Each of the robot's four arm links has a belt inside that is checked twice a year from below. Design the panel that closes this opening. It must come off while the arm stays assembled, and keep belt dust away from wafers.

Put the origin at the near joint, on the link's underside, x along the link. The far joint is at x = 170. The panel lies in a recess 2 mm deep, with round ends of 45.8 mm radius about both joints. M2.5 threads are at (135, ±41.5), (170, ±41.5) and (211.5, 0).

A fixed pulley comes up through the near joint and needs a 40 mm radius. A collar fills the recess there up to x = 36, with an opening 75 mm wide. Under the recess the collar's skirt, between radii 40 and 43, runs on at y below -34 to about x = 26; the panel can rest on it.

It carries only itself. 1,200 a year.

The recess sets a flat panel 2 mm thick. I cut it by laser from 5052-H32 sheet, then drill and countersink it in a jig and anodise it. Its round end has a 45.7 mm radius, 0.1 mm inside the recess.

There are no threads at the near end, and a screw there would be hard to reach under the joint. Instead the panel narrows at x = 36.3 to 74.4 mm and reaches on to x = 17. The 40 mm clearance round the pulley cuts this tongue into two horns. One of them rests on the collar's skirt over about 9 mm and keeps that end up.

The other horn, at positive y, has no skirt under it, and it sets the tongue's length. Between its end, the collar and the 40 mm circle a hole stays open into the belt's room. A tongue that stops at x = 22 is long enough to rest on the skirt, but leaves this hole 8 mm long and up to 4 mm wide, and belt dust can fall out there. At x = 17 the hole is 3 mm long and at most 1.3 mm wide, and the panel still draws out the same way. The horns are 1 mm wide at their tips; much longer ones would end in a sharp point.

To take the panel off, one undoes the five screws, lowers the far end a little and draws it out along the link. Pulley and joint stay untouched. The M2.5 heads are countersunk and lie flush, so nothing catches on the other arm's parts or in a wipe.

The model, in CadQuery:

```python
"""Link floor. Closes the belt's room last, and comes off with the arm in place."""

import cadquery as cq

SIDES = (-1, 1)

CLEAR = {2.5: 2.9, 3: 3.4, 4: 4.5, 5: 5.5, 6: 6.6}
COUNTERSINK = 2.24  # ISO 10642 head, in thread diameters
LINK_L = 170
LINK_R = 47
LID_T = 2
LID_R = 45.7
LID_PLAY = 0.1
COLLAR_IN = 40
COLLAR_END = 36
FLOOR_TONGUE, FLOOR_SCREWS = 17, [(LINK_L + 41.5, 0)] + [(x, s * 41.5) for x in (135, LINK_L) for s in SIDES]
TONGUE_W = 75


tongue, shoulder = TONGUE_W / 2 - 3 * LID_PLAY, COLLAR_END + 3 * LID_PLAY
half = [(FLOOR_TONGUE, -tongue), (shoulder, -tongue), (shoulder, -LINK_R), (LINK_L + LINK_R, -LINK_R)]
outline = cq.Workplane("XY").polyline(half + [(x, -y) for x, y in half[::-1]]).close().extrude(LID_T)
collar = cq.Workplane("XY").circle(COLLAR_IN).extrude(LID_T)

result = (
    cq.Workplane("XY")
    .center(LINK_L / 2, 0)
    .slot2D(LINK_L + 2 * LID_R, 2 * LID_R)
    .extrude(LID_T)
    .intersect(outline)
    .cut(collar)
    .faces("<Z")
    .workplane(origin=(0, 0, 0))
    .pushPoints(FLOOR_SCREWS)
    .cskHole(CLEAR[2.5], COUNTERSINK * 2.5, 90)
)
```
